A robot looks round with an ultrasonic sensor on a micro servo; this part joins the two. Origin: on top of the servo's horn, x to the rear, z up. The servo's axis stands at x = 0, y = 5.3.

Horn: 1.2 mm holes for tapping screws at y = 12.0 and -7.4, x = 0. A screw head 4 mm wide and 1.6 mm high stands on the axis and must stay reachable.

Sensor: board 45 x 20 x 1.6 mm, upright, centred on y = 0, facing forward. Two cans of 16 mm diameter stand 12.6 mm out of it, 26 mm apart. Two 2 mm holes at y = ±20 lie 8.25 mm below the cans' centres. Between the cans a crystal, 10.6 mm wide and 4 mm high, stands 3.4 mm out of the board's front, its middle 7.7 mm above their centres. Nothing may cover the cans' fronts. A four-pin plug enters from behind at the height of those holes.

It swings 90 degrees each way; the nearest rigid piece stands over 40 mm from the axis, and a loose lead 33 mm. The servo stalls at 0.13 N m. Pupils will knock it. 3,000 a year.

It has to take knocks, so I mould it in polycarbonate, which is tough and holds small tapping screws.

The shape is an L, 2 mm thick: a foot on the horn and an upright with two rings for the cans. The can centres lie 21.5 mm up, so the board's lower edge is 9.5 mm above the foot and the plug has room. Sleeves behind the rings reach 5.6 mm back from the front face and seat the board 3.6 mm behind the upright, which clears the crystal by 0.2 mm. Their bores, 16.4 mm at the narrow end, leave the cans 0.4 mm of play, and the cans stand 7 mm out in front.

Two bosses with 1.35 mm holes take 1.7 mm tapping screws through the board's lower holes. In the foot, a 5 mm hole clears the screw head on the axis. The sensor's plug stands over almost half of that head, so the sensor comes off, by its two screws, before a driver reaches it. Two 2 mm holes let the other screws bite in the horn alone; 19.4 mm apart, they see 6.7 N each at stall. Sleeves, bosses and foot are drafted along x, the way the mould opens. The foot's three holes run across it, along z: a slide in the mould forms them, or they are drilled in a jig.

The part in build123d (millimetres):

```python
"""Sensor bracket."""

import math
from build123d import *

UP = (Align.CENTER, Align.CENTER, Align.MIN)
DOWN = (Align.CENTER, Align.CENTER, Align.MAX)
DRAFT = math.tan(math.radians(1))
SERVO_AXIS_Y = 5.3
SERVO_HORN_HOLES = (6.7, 8.7, 10.7, 12.7)
BRACKET_SCREWS_Y = (SERVO_HORN_HOLES[0], -SERVO_HORN_HOLES[-1])  # the screws tap right through the horn's arms
RANGER_HOLES = (40, 16.5)
CAN_PITCH = 26
SONAR_D = 16
BRACKET_T, BRACKET_BEND, BRACKET_WIDTH = 2, 4, 48
BRACKET_FRONT, BRACKET_REAR, BRACKET_CORNER = -11.2, 6.3, 2
RANGER_X, RANGER_Z = -5.6, 21.5
RING_WALL, NOTCH_H, SLEEVE_WALL = 3.4, 3, 1.6
SONAR_PLAY, BOSS_D, BOSS_HOLE_D, BOSS_HOLE_L = 0.4, 4, 1.35, 4.9
RANGER_SCREWS = [(s * RANGER_HOLES[0] / 2, -RANGER_HOLES[1] / 2) for s in (-1, 1)]  # the board's two lower holes
HORN_SCREW_HOLE, BRACKET_SCREW_HOLE = 5, 2


def across(y):
    """The sketch plane at y, with x to the right and z up; a positive extrusion runs to -y."""
    return Plane.XZ.offset(-y)


def along(x):
    """The sketch plane at x, with y to the right and z up; a positive extrusion runs to +x."""
    return Plane.YZ.offset(x)


def bracket_holes():
    """y and diameter of the holes in the foot: over the horn's screw, and for the two tapping screws."""
    return [(SERVO_AXIS_Y, HORN_SCREW_HOLE)] + [(SERVO_AXIS_Y + y, BRACKET_SCREW_HOLE) for y in BRACKET_SCREWS_Y]


def bracket_body():
    """The bracket without the holes in its foot."""
    back, ring = BRACKET_FRONT + BRACKET_T, SONAR_D / 2 + RING_WALL
    bend, half = BRACKET_FRONT + BRACKET_BEND, BRACKET_WIDTH / 2
    lean = DRAFT * (BRACKET_REAR - bend)
    with BuildPart() as bracket:
        with BuildSketch(across(0)) as side:  # upright and foot, whose top is drafted
            Polygon((BRACKET_FRONT, 0), (BRACKET_REAR, 0), (BRACKET_REAR, BRACKET_T - DRAFT * BRACKET_REAR), (back, BRACKET_T - DRAFT * back),
                    (back, RANGER_Z + 2 * ring), (BRACKET_FRONT, RANGER_Z + 2 * ring), align=None)
            fillet(side.vertices().sort_by_distance((BRACKET_FRONT, 0, 0))[0], BRACKET_BEND)
            fillet(side.vertices().sort_by_distance((back, BRACKET_T, 0))[0], BRACKET_BEND - BRACKET_T)
        extrude(amount=half + ring, both=True)
        with BuildSketch(along(BRACKET_FRONT)) as face:  # two rings on a skirt
            with Locations((0, -1)):
                Rectangle(BRACKET_WIDTH, RANGER_Z + 1, align=(Align.CENTER, Align.MIN))
            with Locations((0, RANGER_Z)):
                with GridLocations(CAN_PITCH, 0, 2, 1):
                    Circle(ring)
                Rectangle(CAN_PITCH, 2 * NOTCH_H)
            with Locations((0, RANGER_Z + NOTCH_H)):
                Circle(math.hypot(CAN_PITCH / 2, NOTCH_H) - ring - 0.01, mode=Mode.SUBTRACT)
        extrude(amount=BRACKET_REAR - BRACKET_FRONT, mode=Mode.INTERSECT)
        with BuildSketch():  # the foot's sides are drafted, and its rear corners round
            with Locations((bend, 0)):
                Rectangle(BRACKET_WIDTH, 2 * BRACKET_WIDTH, align=(Align.MIN, Align.CENTER))
            with BuildSketch(mode=Mode.SUBTRACT) as foot:
                Polygon((bend, -half), (BRACKET_REAR, lean - half), (BRACKET_REAR, half - lean), (bend, half), align=None)
                fillet(foot.vertices().group_by(Axis.X)[-1], BRACKET_CORNER)
        extrude(amount=2 * BRACKET_T, mode=Mode.SUBTRACT)
        sleeve, bore, length = SONAR_D / 2 + SLEEVE_WALL, (SONAR_D + SONAR_PLAY) / 2, RANGER_X - BRACKET_FRONT
        with Locations(*[Location((BRACKET_FRONT, s * CAN_PITCH / 2, RANGER_Z), (0, 90, 0)) for s in (-1, 1)]):  # sleeves that seat the board
            Cone(sleeve + DRAFT * length, sleeve, length, align=UP)
            Cone(bore, bore + DRAFT * length, length, align=UP, mode=Mode.SUBTRACT)
        with Locations(*[Location((RANGER_X, y, RANGER_Z + z), (0, 90, 0)) for y, z in RANGER_SCREWS]):  # bosses for its screws
            Cone(BOSS_D / 2 + DRAFT * length, BOSS_D / 2, length, align=DOWN)
            Cylinder(BOSS_HOLE_D / 2, BOSS_HOLE_L, align=DOWN, mode=Mode.SUBTRACT)
    return bracket.part


with BuildPart() as bracket:
    add(bracket_body())
    for y, d in bracket_holes():
        with Locations((0, y, 0)):
            Cylinder(d / 2, 2 * BRACKET_T, align=UP, mode=Mode.SUBTRACT)

result = bracket.part
```
